Earthed chassis carrying everything inside a plastic instrument case. Datum: floor underside, case centre; y rearward, z up, mm.

- Case: 283.6 clear width. Bosses 4 high, 14 across tops, 22 at feet: (±120,−45), (±85,60), M3 from below. Posts, 18.1 across: (±123,−70), (±123,50).
- Lid, z 72.3: M3 at x ±135.25, y −43.5/14.5/72.5; x ±38/±114, y −91.75.
- Rear panel, y 98.5: M3 at x ±30.75/±92.25, z 6; x ±135.25, z 41.5.
- Front panel, y −97.75: M3 studs x ±130, z 19.5/63.5; 5 mm lamps x 26–116, pitch 15, z 18; standoffs x 26/116, z 35.
- M3 standoffs: (12/112,34/76), (−12/112,−26), (−75±22.25,−35±34.95). M4 earth stud: (−55,72).
- Cable ties: (−110,25), (−35,−60).
- M5 rack pillars, 3.5 N·m: x ±137.25, y −78/−28, z 41.5.
- 150 N on lid, 60 N on rear panel; 3,000 yearly.

Everything inside hangs on this piece, and the panels and lid earth through it, so it is one folded sheet: 1.2 mm DC01 steel, turret punched, bent to a single 1 mm inside radius and zinc plated.

The sides fold in at the top as 10 mm flanges for the lid, and at the rear for the panel. At the front corners the flanges are 16 mm wide, because the studs stand 11 mm in from the sides. A front wall, folded up from the floor, has 8 mm holes for lamps and standoffs.

Plain 1.2 mm sheet holds little more than two turns of M3. Collars drawn 1.1 mm deep give 2.3 mm of thread, between four and five turns.

Embossed seats, 16 mm across and 4 mm deep, fit over the case bosses and set the rack pillars in from the sides. Each has a hole for a clinch nut, so threads sit in steel and nothing is drilled after folding. The 19 mm holes clear the posts. Two lanced bridges, 3 mm high, take the cable ties.

The model, in CadQuery:

```python
"""Tray."""

import cadquery as cq

CASE_D = 220
CASE_H = 88
COVER_H = 12
WALL = 2.5
RECESS = 10
FOOT_H = 3.5
POSTS = [(x, y) for x in (-123, 123) for y in (-70, 50)]  # the cover's screws go up inside them
RIB_PITCH = 29
BRACKET_YS = (-78, -28)
BASE_H = CASE_H - COVER_H
PANEL_Y = CASE_D / 2 - RECESS
FLOOR_Z, MID_Z, SEAM_Z = FOOT_H + WALL, FOOT_H + CASE_H / 2, FOOT_H + BASE_H
M3_LOOSE = 4
COLLAR_H, COLLAR_IN = 1.1, 6  # M3 collars drawn from the sheet, and how far they lie from the outside of a bend
CLINCH_HOLE = {3: 4.2, 5: 6.4}
PANEL_W = 282.5
REAR_T = 1.5
FRONT_T = 2
OVERLAY_T = 0.25
REAR_Y, FRONT_Y = PANEL_Y - REAR_T, -PANEL_Y + OVERLAY_T + FRONT_T  # their inner faces
FRONT_STUDS = [(x, MID_Z + z) for x in (-130, 130) for z in (-22, 22)]
SHEET, BEND_R, FLANGE, FRONT_FLANGE, LIP_X, FRONT_WALL_X = 1.2, 1, 10, 16, 105, 123
SETBACK = BEND_R + 1.5 * SHEET  # plain edges stop short of the bends beside them
LID_Z = SEAM_Z - SHEET  # just above the inlet
TRAY_H = LID_Z - FLOOR_Z
SCREW_PITCH, SCREW_X = 61.5, PANEL_W / 2 - COLLAR_IN
LOW_SCREWS = [((k - 1.5) * SCREW_PITCH, FLOOR_Z + COLLAR_IN) for k in range(4)]
SIDE_SCREWS = [(-SCREW_X, MID_Z), (SCREW_X, MID_Z)]
LID_SIDE_SCREWS = [(x, k * RIB_PITCH) for x in (-SCREW_X, SCREW_X) for k in (-1.5, 0.5, 2.5)]  # between the cover's ribs
LID_FRONT_SCREWS = [(x, FRONT_Y + COLLAR_IN) for x in (-114, -38, 38, 114)]
POST_HOLE = 19
PAD_D = 16
PAD_H = 4
TRAY_SCREWS = [(side * x, y) for side in (-1, 1) for x, y in ((120, -45), (85, 60))]
EARTH_AT = (-55, 72)
BRIDGES, BRIDGE_L, BRIDGE_W, BRIDGE_H = [(-110, 25), (-35, -60)], 18, 4, 3  # for cable ties
PILLARS = [(x, y) for x in (12, 112) for y in (34, 76)]
MAIN_SCREWS = [(-12, -26), (112, -26)]
LAMP_X, LAMP_Z, LAMP_PITCH = 71, 24, 15
LAMP_PASS = 8
LAMP_XS = [(k - 3) * LAMP_PITCH for k in range(7)]
LAMPS = [(LAMP_X + x, LAMP_Z) for x in LAMP_XS]
LAMP_SCREWS = [(-45, 17), (45, 17)]
LAMP_STANDOFFS = [(LAMP_X + x, LAMP_Z + z) for x, z in LAMP_SCREWS]
SUPPLY_X = -75
SUPPLY_Y = -35
SUPPLY_HOLES = (69.9, 44.5)
SUPPLY_SCREWS = [(SUPPLY_X + a * SUPPLY_HOLES[1] / 2, SUPPLY_Y + b * SUPPLY_HOLES[0] / 2) for a in (-1, 1) for b in (-1, 1)]


def bracket_points(x, z):
    """The four rack bracket points, each facing inward."""
    return [cq.Location((side * x, y, z), (0, -side * 90, 0)) for side in (-1, 1) for y in BRACKET_YS]


def folded(plane, *corners):
    """Section of bent sheet, given by its outside corners, anticlockwise, with square bends."""
    points = [cq.Vector(*corner) for corner in corners]
    ways = [(b - a).normalized() for a, b in zip(points, points[1:])]
    bends = list(zip(points[1:-1], ways, ways[1:]))
    outer_r = BEND_R + SHEET
    section = plane.moveTo(*corners[0])
    for corner, before, after in bends:
        start = corner - before * outer_r
        section = section.lineTo(start.x, start.y).tangentArcPoint(corner + after * outer_r, relative=False)
    end = points[-1] - ways[-2] * SHEET
    section = section.lineTo(*corners[-1]).lineTo(end.x, end.y)
    for corner, before, after in reversed(bends):
        center = corner + (after - before) * outer_r
        start = center + before * BEND_R
        section = section.lineTo(start.x, start.y).tangentArcPoint(center - after * BEND_R, relative=False)
    end = points[0] + ways[1] * SHEET
    return section.lineTo(end.x, end.y).close()


def tapped_collars(body, face, places, height):
    """Draws an M3 collar from the sheet's face at each place."""
    collars = face.pushPoints(places).circle((3 + SHEET) / 2).extrude(height)
    holes = face.pushPoints(places).circle(3 / 2).extrude(SHEET, both=True)
    return body.union(collars).cut(holes)


half, front, rear, relief = PANEL_W / 2, FRONT_Y + SETBACK, REAR_Y - SETBACK, SETBACK + SHEET
channel = folded(
    cq.Workplane("XZ", origin=(0, rear, 0)),
    (FLANGE - half, TRAY_H), (-half, TRAY_H), (-half, 0), (half, 0), (half, TRAY_H), (half - FLANGE, TRAY_H),
).extrude(rear - front)
flanges = folded(
    cq.Workplane("XY", origin=(0, 0, relief)),
    (half - FRONT_FLANGE, FRONT_Y), (half, FRONT_Y), (half, REAR_Y), (half - FLANGE, REAR_Y),
).extrude(TRAY_H - 2 * relief)
wall = folded(
    cq.Workplane("YZ"),
    (FRONT_Y + FLANGE, TRAY_H), (FRONT_Y, TRAY_H), (FRONT_Y, 0), (front, 0),
).extrude(FRONT_WALL_X, both=True)
lip = folded(cq.Workplane("YZ"), (rear, 0), (REAR_Y, 0), (REAR_Y, FLANGE)).extrude(LIP_X, both=True)
tray = channel.union(flanges).union(flanges.mirror("YZ")).union(wall).union(lip)

floor_holes = (
    cq.Workplane("XY")
    .pushPoints(POSTS).circle(POST_HOLE / 2)
    .pushPoints(PILLARS + MAIN_SCREWS + SUPPLY_SCREWS).circle(CLINCH_HOLE[3] / 2)
    .pushPoints([EARTH_AT]).circle(4 / 2)
    .extrude(SHEET)
)
front_holes = (
    cq.Workplane("XZ", origin=(0, FRONT_Y, 0))
    .pushPoints([(x, z - FLOOR_Z) for x, z in FRONT_STUDS]).circle(M3_LOOSE / 2)
    .pushPoints([(x, z - FLOOR_Z) for x, z in LAMPS + LAMP_STANDOFFS]).circle(LAMP_PASS / 2)
    .extrude(-SHEET)
)
tray = tray.cut(floor_holes).cut(front_holes)

pad = cq.Solid.makeCone(PAD_D / 2 + PAD_H, PAD_D / 2, PAD_H)
tray_points = [cq.Location((x, y, 0)) for x, y in TRAY_SCREWS]
for places, nut in ((tray_points, 3), (bracket_points(half, MID_Z - FLOOR_Z), 5)):
    hole = cq.Solid.makeCylinder(CLINCH_HOLE[nut] / 2, PAD_H + SHEET)
    for place in places:
        tray = tray.union(pad.moved(place * cq.Location((0, 0, SHEET))))
        tray = tray.cut(pad.moved(place)).cut(hole.moved(place))

tray = tapped_collars(
    tray,
    cq.Workplane("XZ", origin=(0, REAR_Y - SHEET, 0)),
    [(x, z - FLOOR_Z) for x, z in LOW_SCREWS + SIDE_SCREWS],
    COLLAR_H,
)
tray = tapped_collars(
    tray,
    cq.Workplane("XY", origin=(0, 0, TRAY_H - SHEET)),
    LID_SIDE_SCREWS + LID_FRONT_SCREWS,
    -COLLAR_H,
)

bridge = (
    cq.Workplane("XZ")
    .polyline([
        (-BRIDGE_L / 2, 0),
        (BRIDGE_L / 2, 0),
        (BRIDGE_L / 2 - BRIDGE_H, BRIDGE_H),
        (BRIDGE_H - BRIDGE_L / 2, BRIDGE_H),
    ])
    .close()
    .extrude(BRIDGE_W / 2, both=True)
)
for x, y in BRIDGES:
    tray = tray.union(bridge.translate((x, y, SHEET))).cut(bridge.translate((x, y, 0)))

result = tray
```
